We need 800 bodies a year for a four-jaw pneumatic gripper at up to 8 bar and 90 °C; heights count from the robot's mounting face, and a cover fills the lowest 5 mm. The piston runs in a 47 mm bore and rises to 22.1 mm, a 16.05 mm rod bush sits above it up to 26.8 mm, and a cross-shaped hook, 40 mm across with 6.4 mm arms, moves between 27.1 and 40.0 mm. Four hardened jaws at 90° slide out 4 mm, each 10.2 mm wide from 29 mm up, with three ribs a side, 1.87 mm thick with 14° flanks, at 31.8, 34.8 and 37.8 mm, reaching 7.2 mm off centre and bearing 14.7 to 34.9 mm from the axis when closed; one jaw brings 39 N m in its travel direction, and M5 robot screws pass down between the jaws on a 56 mm circle. The cover's spigot carries an O-ring and reaches up the bore to 8.2 mm; four M3 screws and two 3 mm dowels on a 55 mm circle hold and locate the cover. Air comes in through M5 ports in the side: A under the piston, B over it, with a second way in through the cover, and S to purge the room round the hook. Two M3 screws hold a top plate on the top face at 40.3 mm, beside a glued name plate. Two 4 mm inductive switches stand under two of the jaws, 35 mm from the axis, and magnetic switches go into two C-slots.

Hardened jaws will slide in this body, and a robot carries it, so I take 7075-T6, turned from bar, milled, broached in the guides and hard-anodised.

The 5.5 mm screw holes leave 1.75 mm of wall beside the bore. At 8 bar that gives 0.8 × 23.5/1.75 = 11 MPa.

Below, a 64 mm barrel is enough. From 19 mm up I widen it to a 76 mm collar, so that an open jaw keeps 18.5 mm of its ribs in the guide. Over about 4 mm of flank a side, 39 N m then gives a peak of about 85 MPa.

The slots are 10.4 mm wide, which leaves 0.1 mm beside the jaw, and the groove flanks carry its load. The grooves are 2.1 mm deep with 14° flanks and rounded roots. Between the jaws the collar is cut down to ledges at 29.8 mm, with 9.5 mm pockets for the M5 heads. The bush seat is 16 H7, for a press fit.

The model, in CadQuery:

```python
"""Housing."""

import math
import cadquery as cq


class Tapped:
    def __init__(self, d, pitch, depth, drilled):  # thread, pitch, depth of the thread, depth of the core hole
        self.d, self.pitch, self.depth, self.drilled = d, pitch, depth, drilled


class Cap:
    """Socket cap screw to ISO 4762."""

    def __init__(self, d, pitch, length, head, key):
        self.d, self.pitch, self.length, self.head, self.key = d, pitch, length, head, key


class Port:
    def __init__(self, angle, z, r):
        self.angle, self.z, self.r = angle, z, r


EDGE = 0.3  # broken edges and lead-ins
TAP_LEAD = 0.1
SEAL_LEAD, SEAL_LEAD_ANGLE = 1.0, 20  # where an O-ring is pushed over an edge
SEAL_RAMP = SEAL_LEAD * math.tan(math.radians(SEAL_LEAD_ANGLE))
JAWS = 4
BODY_D = 76
BARREL_D = 64
COVER_T = 5
SEAM_EDGE = 0.15
COLLAR_Z = 19
COLLAR_ROOT = 0.4
LEDGE_Z = 29.8
LEDGE_ROOT = 0.4
LEDGE_EDGE_R, LEDGE_EDGE_ANGLE = 42, 22  # the chamfer on a ledge's rim follows this arc, and so runs out before the flat
TOP_Z = 40.3
FLAT_R = 33
BEVEL = 3
POCKET_ANGLE = 45
POCKET_W = 9.5
MOUNT_R, MOUNT_D = 28, 5.5  # robot face: four M5 screws to ISO 4762 on a circle of 56
MOUNT_SEAT_D, MOUNT_SEAT_T = 8.6, 0.1
LABEL_ANGLE, LABEL_R = -45, 19.9
LABEL_L, LABEL_W, LABEL_DEPTH = 20.5, 5.4, 0.6
SLOT_W = 10.4
SLOT_Z = 28.8
TEETH, TOOTH_PITCH, TOOTH_Z = 3, 3, 31.8
GROOVE_W, GROOVE_DEPTH, FLANK_ANGLE = 1.9, 2.1, 14
TOOTH_ROUND = 0.5  # roots of the jaw's ribs, and tips of the housing's teeth
GROOVE_ROUND = 0.4  # roots of the housing's teeth, and crests of the jaw's ribs
PLATE_SCREW_R = 13.1
PLATE_TAP = Tapped(3, 0.5, 8.2, 9.4)
PLATE_TAP_LEAD = 0.9  # clears the screw's head
LIFT = 6.6  # gives the jaws' stroke and takes up the ramps' play
CAVITY_Z, CAVITY_D = 26.8, 20
CAVITY_ARM_W, CAVITY_ARM_R, CAVITY_CORNER = 9, 21, 2.5
BORE_D = 47
FLOOR_T = 4.5  # inside the spigot
PRY_W, PRY_DEPTH, PRY_T = 8, 2.4, 0.4
PRY_ANGLES = (-65, 102)  # with the second gap the cover comes off square
FACE_R = 27.5  # circle of the cover screws, dowels and direct port B
COVER_TAP = Tapped(3, 0.5, 6.2, 7.5)
DOWEL_ANGLES = (157.5, 247.5)  # the cover fits one way only
DOWEL_D = 3
DOWEL_TIGHT = 0.02
DOWEL_REAMED, DOWEL_DRILLED, DOWEL_CORE_D = 5.5, 6.5, 2.8
RIM_H = 4.1
RIM_LAND = 0.8
GUIDE_GROOVE_W = 2
PISTON_GROOVE_W = 2.5
GUIDE_H = RIM_H + RIM_LAND + GUIDE_GROOVE_W / 2
PISTON_SEAL_H = GUIDE_H + (GUIDE_GROOVE_W + PISTON_GROOVE_W) / 2 + RIM_LAND
PISTON_H = PISTON_SEAL_H + PISTON_GROOVE_W / 2 + RIM_LAND
ROOF_GAP = 0.3  # over the piston at the end of its stroke
ROOF_Z = FLOOR_T + PISTON_H + LIFT + ROOF_GAP
BUSH_D = 16
PORT_A = Port(-65, 12, BARREL_D / 2)
PORT_B = Port(-25, 23.5, BODY_D / 2)
PORT_S = Port(25, 25.3, BODY_D / 2)  # purge
PORT_TAP = Tapped(5, 0.8, 4.5, 5.7)
SPOT_D, SPOT_T = 8.2, 0.3
AIR_D = 2.5  # all passages
INLET_Z, INLET_SLOPE, INLET_L = 8.9, 30, 4  # passage A rises from the bore, between cover seal and piston seal, to its port
AIR_RISE = 0.8  # passages B and S lie this far over their ports' axes, clear of the cylinder's roof
AIR_B_R, DROP_B_R = 19.5, 21  # where passage B ends, and where it turns down
FEED_SEAL_D = 5.3
FEED_SEAL_T = 0.75
WINDOW_ANGLE, WINDOW_W, WINDOW_CORNER = 115, 11.6, 2.5
C_SLOT_ANGLES, C_SLOT_R = (65, WINDOW_ANGLE), 29
C_SLOT_D, C_SLOT_MOUTH, C_SLOT_Z = 4.2, 3.2, 35
LANE_W, LANE_R = 6.4, 32.5  # lays a slot open through the collar
C_MOUTH_Z = 33.2  # centre of the round top of mouth and lane
SENSED_ANGLES, SENSOR_R, SWITCH_D = (0, 90), 35, 4.1
CAM_SCREW = Cap(2, 0.4, 10, 3.8, 1.5)  # its head is the switching cam, set with a key from the rim
CAM_Z = 25.8
CAM_WAY_W, CAM_WAY_Z, CAM_WAY_R = 5, 24.2, 21
CAM_GROOVE_W, CAM_GROOVE_Z, CAM_GROOVE_R = 3.2, 23.2, 26  # in the way's floor; the switch stops under the ledges beside it
SWITCH_GAP = 0.5
SWITCH_STOP_Z = CAM_Z - CAM_SCREW.head / 2 - SWITCH_GAP
BRACKET_SCREW_ANGLE = 11
BRACKET_TAP = Tapped(2.5, 0.45, 6, 7.2)
JAW_ANGLES = [k * 360 / JAWS for k in range(JAWS)]
POCKET_ANGLES = [POCKET_ANGLE + a for a in JAW_ANGLES]
PLATE_SCREW_ANGLES = POCKET_ANGLES[::2]


def polar(r, angle):
    return r * math.cos(math.radians(angle)), r * math.sin(math.radians(angle))


def from_above(r, angles, z):
    return [cq.Location((*polar(r, a), z)) for a in angles]


def from_below(r, angles, z):
    return [place * cq.Location((0, 0, 0), (1, 0, 0), 180) for place in from_above(r, angles, z)]


def from_outside(angle, r, z):
    """On the body's side, with z pointing outward and y up."""
    return cq.Plane((*polar(r, angle), z), (*polar(1, angle + 90), 0), (*polar(1, angle), 0))


def inlet_plane():
    """Where passage A meets the bore, with z pointing back along the drill."""
    c, s = polar(1, INLET_SLOPE)
    return cq.Plane((*polar(BORE_D / 2, PORT_A.angle), INLET_Z), normal=(*polar(-c, PORT_A.angle), -s))


def placed(tool, places):
    """Copies of a tool, one at each place."""
    return cq.Workplane().newObject([tool.val().moved(place) for place in places])


def tooth_side():
    """The three teeth of one side of a guide, from below."""
    points, slope = [], math.tan(math.radians(FLANK_ANGLE))
    root, tip = SLOT_W / 2, SLOT_W / 2 + GROOVE_DEPTH
    for k in range(TEETH):
        for y, side in ((root, -1), (tip, -1), (tip, 1), (root, 1)):
            half = GROOVE_W / 2 - (y - SLOT_W / 2) * slope
            points.append((y, TOOTH_Z + k * TOOTH_PITCH + side * half))
    return points


def both_sides(half):
    return half + [(-y, z) for y, z in reversed(half)]


def guide_outline():
    wall = SLOT_W / 2
    return both_sides([(wall, SLOT_Z), *tooth_side(), (wall, TOP_Z - EDGE), (wall + 2 * EDGE, TOP_Z + EDGE)])


def outlined(points):
    return cq.Sketch().polygon([*points, points[0]])


def turned(outline):
    return cq.Workplane("XZ").polyline(outline).close().revolve(360, (0, 0, 0), (0, 1, 0))


def point(d):
    """Length of a twist drill's point."""
    return d / 2 / math.tan(math.radians(59))


def drilled(d, depth, lead=0):
    """The room of a drilled hole, from z = 0 down."""
    mouth = [(d / 2 + lead, 0), (d / 2, -lead)] if lead else [(d / 2, 0)]
    return turned([(0, 0), *mouth, (d / 2, -depth), (0, -depth - point(d))])


def tapped(tap, lead=TAP_LEAD):
    """The room of a blind tapped hole, from z = 0 down."""
    r, core = tap.d / 2, (tap.d - tap.pitch) / 2
    return turned([(0, 0), (r + lead, 0), (r, -lead), (r, -tap.depth), (core, -tap.depth), (core, -tap.drilled), (0, -tap.drilled - point(2 * core))])


def ledge_cut():
    """What is milled away between two jaws, toward +x: flat, bevel and U pocket."""
    high, far = TOP_Z - LEDGE_Z, BODY_D / 2 + BEVEL
    side, half = BODY_D / 2, POCKET_W / 2
    pocket = (
        cq.Workplane("XY", origin=(0, 0, LEDGE_Z))
        .moveTo(FLAT_R, -side)
        .lineTo(far, -side)
        .lineTo(far, side)
        .lineTo(FLAT_R, side)
        .lineTo(FLAT_R, half)
        .lineTo(MOUNT_R, half)
        .threePointArc((MOUNT_R - half, 0), (MOUNT_R, -half))
        .lineTo(FLAT_R, -half)
        .close()
        .extrude(high + 1)
        .faces("<Z").edges().fillet(LEDGE_ROOT)
    )
    bevel = (
        cq.Workplane("XZ")
        .polyline([(FLAT_R, TOP_Z - BEVEL), (far, TOP_Z - BEVEL), (far, TOP_Z + 1), (FLAT_R - BEVEL - 1, TOP_Z + 1)])
        .close()
        .extrude(BODY_D / 2, both=True)
    )
    rim = (
        cq.Workplane("XY", origin=((MOUNT_R + FLAT_R) / 2, 0, TOP_Z - EDGE))
        .slot2D(FLAT_R - MOUNT_R + POCKET_W, POCKET_W)
        .extrude(2 * EDGE, taper=-45)
    )
    return pocket.union(bevel).union(rim)


def ledge_edge():
    """The chamfer on the rim of a ledge, toward +x."""
    centre, half = BODY_D / 2 - EDGE - LEDGE_EDGE_R, LEDGE_EDGE_ANGLE
    return (
        cq.Workplane(cq.Plane((centre, 0, LEDGE_Z), (*polar(1, -half), 0), (*polar(1, -half - 90), 0)))
        .polyline([(LEDGE_EDGE_R - EDGE, EDGE), (LEDGE_EDGE_R + 2 * EDGE, -2 * EDGE), (LEDGE_EDGE_R + 2 * EDGE, EDGE)])
        .close()
        .revolve(2 * half, (0, 0, 0), (0, 1, 0))
    )


def window_outline():
    """The window in the collar over a C-slot: its back continues the flat above it."""
    flat = POCKET_ANGLE + 90
    skew = math.radians(flat - WINDOW_ANGLE)
    side = cq.Vector(*polar(WINDOW_W / 2, WINDOW_ANGLE + 90))
    corner = side + cq.Vector(*polar((FLAT_R - WINDOW_W / 2 * math.sin(skew)) / math.cos(skew), WINDOW_ANGLE))
    return [corner + cq.Vector(*polar(2 * WINDOW_W, flat - 90)), corner, corner + cq.Vector(*polar(WINDOW_W, WINDOW_ANGLE))]


barrel, body, bore, seat = BARREL_D / 2, BODY_D / 2, BORE_D / 2, BUSH_D / 2

# Turned body with cylinder, seat for the rod bush and wedge cavity
section = (
    outlined([
        (bore + SEAL_RAMP, COVER_T), (barrel - SEAM_EDGE, COVER_T), (barrel, COVER_T + SEAM_EDGE),
        (barrel, COLLAR_Z), (body - EDGE, COLLAR_Z), (body, COLLAR_Z + EDGE), (body, TOP_Z - EDGE), (body - EDGE, TOP_Z),
        (CAVITY_D / 2 + EDGE, TOP_Z), (CAVITY_D / 2, TOP_Z - EDGE), (CAVITY_D / 2, CAVITY_Z), (seat, CAVITY_Z),
        (seat, ROOF_Z + EDGE), (seat + EDGE, ROOF_Z), (bore, ROOF_Z), (bore, COVER_T + SEAL_LEAD),
    ])
    .vertices(cq.selectors.NearestToPointSelector((barrel, COLLAR_Z, 0)))
    .fillet(COLLAR_ROOT)
    .reset()
)
housing = cq.Workplane("XZ").placeSketch(section).revolve(360, (0, 0, 0), (0, 1, 0))

# Flats, bevels and pockets between the jaws, and the mounting holes in them
turns = [cq.Location((0, 0, 0), (0, 0, 1), a) for a in POCKET_ANGLES]
housing = housing.cut(placed(ledge_cut(), turns)).cut(placed(ledge_edge(), turns))
housing = housing.cut(
    cq.Workplane("XY", origin=(0, 0, LEDGE_Z))
    .pushPoints([polar(MOUNT_R, a) for a in POCKET_ANGLES])
    .circle(MOUNT_SEAT_D / 2)
    .extrude(-MOUNT_SEAT_T)
)
housing = housing.cut(placed(drilled(MOUNT_D, LEDGE_Z, EDGE), from_above(MOUNT_R, POCKET_ANGLES, LEDGE_Z - MOUNT_SEAT_T)))

# Toothed guides, and room under them for the wedge hook's arms
teeth_low, teeth_high = TOOTH_Z - TOOTH_PITCH / 2, TOOTH_Z + (TEETH - 0.5) * TOOTH_PITCH
guide = (
    outlined(guide_outline())
    .vertices(cq.selectors.BoxSelector((-SLOT_W / 2 - EDGE, teeth_low, -1), (SLOT_W / 2 + EDGE, teeth_high, 1)))
    .fillet(TOOTH_ROUND)
    .reset()
    .vertices(">X or <X")
    .fillet(GROOVE_ROUND)
    .reset()
)
for plane in ("YZ", "XZ"):
    housing = housing.cut(cq.Workplane(plane).placeSketch(guide).extrude(BODY_D, both=True))
arms = (
    cq.Workplane("XY", origin=(0, 0, CAVITY_Z))
    .box(2 * CAVITY_ARM_R, CAVITY_ARM_W, SLOT_Z - CAVITY_Z, centered=(True, True, False))
    .edges("|Z").fillet(CAVITY_CORNER)
)
housing = housing.cut(arms).cut(arms.rotate((0, 0, 0), (0, 0, 1), 90))

# Top face: threads for the top plate, recess for the name plate
housing = housing.cut(placed(tapped(PLATE_TAP, PLATE_TAP_LEAD), from_above(PLATE_SCREW_R, PLATE_SCREW_ANGLES, TOP_Z)))
housing = housing.cut(
    cq.Workplane("XY", origin=(*polar(LABEL_R, LABEL_ANGLE), TOP_Z))
    .slot2D(LABEL_L, LABEL_W, LABEL_ANGLE + 90)
    .extrude(-LABEL_DEPTH)
)

# Underside: threads and dowel holes for the cover, and two gaps to pry it off
housing = housing.cut(placed(tapped(COVER_TAP), from_below(FACE_R, JAW_ANGLES, COVER_T)))
dowels = from_below(FACE_R, DOWEL_ANGLES, COVER_T)
housing = housing.cut(placed(drilled(DOWEL_D - DOWEL_TIGHT, DOWEL_REAMED, EDGE), dowels))
housing = housing.cut(placed(drilled(DOWEL_CORE_D, DOWEL_DRILLED), dowels))
for angle in PRY_ANGLES:
    housing = housing.cut(
        cq.Workplane("XY", origin=(*polar(barrel, angle), COVER_T))
        .slot2D(PRY_W, 2 * PRY_DEPTH, angle + 90)
        .extrude(PRY_T)
    )

# Ports with their spot faces
for port in (PORT_A, PORT_B, PORT_S):
    spot = from_outside(port.angle, port.r - SPOT_T, port.z)
    housing = housing.cut(cq.Workplane(spot).circle(SPOT_D / 2).extrude(2 * SPOT_T))
    housing = housing.cut(placed(tapped(PORT_TAP), [spot.location]))
# A leads under the piston, B through the cylinder's roof and to its direct port, S into the wedge cavity
housing = housing.cut(placed(drilled(AIR_D, AIR_D + INLET_L), [inlet_plane().location * cq.Location((0, 0, AIR_D))]))
for port, end in ((PORT_B, AIR_B_R), (PORT_S, CAVITY_D / 2)):
    housing = housing.cut(placed(drilled(AIR_D, port.r - end), [from_outside(port.angle, port.r, port.z + AIR_RISE).location]))
housing = housing.cut(placed(drilled(AIR_D, PORT_B.z + AIR_RISE - ROOF_Z), from_below(DROP_B_R, [PORT_B.angle], ROOF_Z)))
housing = housing.cut(placed(drilled(AIR_D, PORT_B.z + AIR_RISE - COVER_T), from_below(FACE_R, [PORT_B.angle], COVER_T)))
housing = housing.cut(
    cq.Workplane("XY", origin=(*polar(FACE_R, PORT_B.angle), COVER_T)).circle(FEED_SEAL_D / 2).extrude(FEED_SEAL_T)
)

# Window in the collar
window = (
    outlined(window_outline())
    .vertices(cq.selectors.NearestToPointSelector((0, 0, 0)))
    .fillet(WINDOW_CORNER)
    .reset()
)
housing = housing.cut(
    cq.Workplane("XY", origin=(0, 0, COLLAR_Z)).placeSketch(window).extrude(TOP_Z - BEVEL - COLLAR_Z)
)

# C-slots, open to the side up to the bevel
housing = housing.cut(placed(drilled(C_SLOT_D, C_SLOT_Z - COVER_T), from_below(C_SLOT_R, C_SLOT_ANGLES, COVER_T)))
for angle in C_SLOT_ANGLES:
    for r, width in ((C_SLOT_R, C_SLOT_MOUTH), (LANE_R, LANE_W)):
        housing = housing.cut(
            cq.Workplane(from_outside(angle, r, 0)).slot2D(2 * C_MOUTH_Z + width, width, 90).extrude(body - r)
        )

# Under two jaws: the cam's way with its groove, the seat of the switch and the bracket's thread
for width, z, r in ((CAM_WAY_W, CAM_WAY_Z, CAM_WAY_R), (CAM_GROOVE_W, CAM_GROOVE_Z, CAM_GROOVE_R)):
    for angle in SENSED_ANGLES:
        housing = housing.cut(
            cq.Workplane("XY", origin=(*polar(body, angle), z))
            .slot2D(2 * (body - r) + width, width, angle)
            .extrude(SLOT_Z - z)
        )
housing = housing.cut(
    cq.Workplane("XY", origin=(0, 0, COLLAR_Z))
    .pushPoints([polar(SENSOR_R, a) for a in SENSED_ANGLES])
    .circle(SWITCH_D / 2)
    .extrude(SWITCH_STOP_Z - COLLAR_Z)
)
housing = housing.cut(
    placed(tapped(BRACKET_TAP), from_below(SENSOR_R, [a + BRACKET_SCREW_ANGLE for a in SENSED_ANGLES], COLLAR_Z))
)

result = housing
```
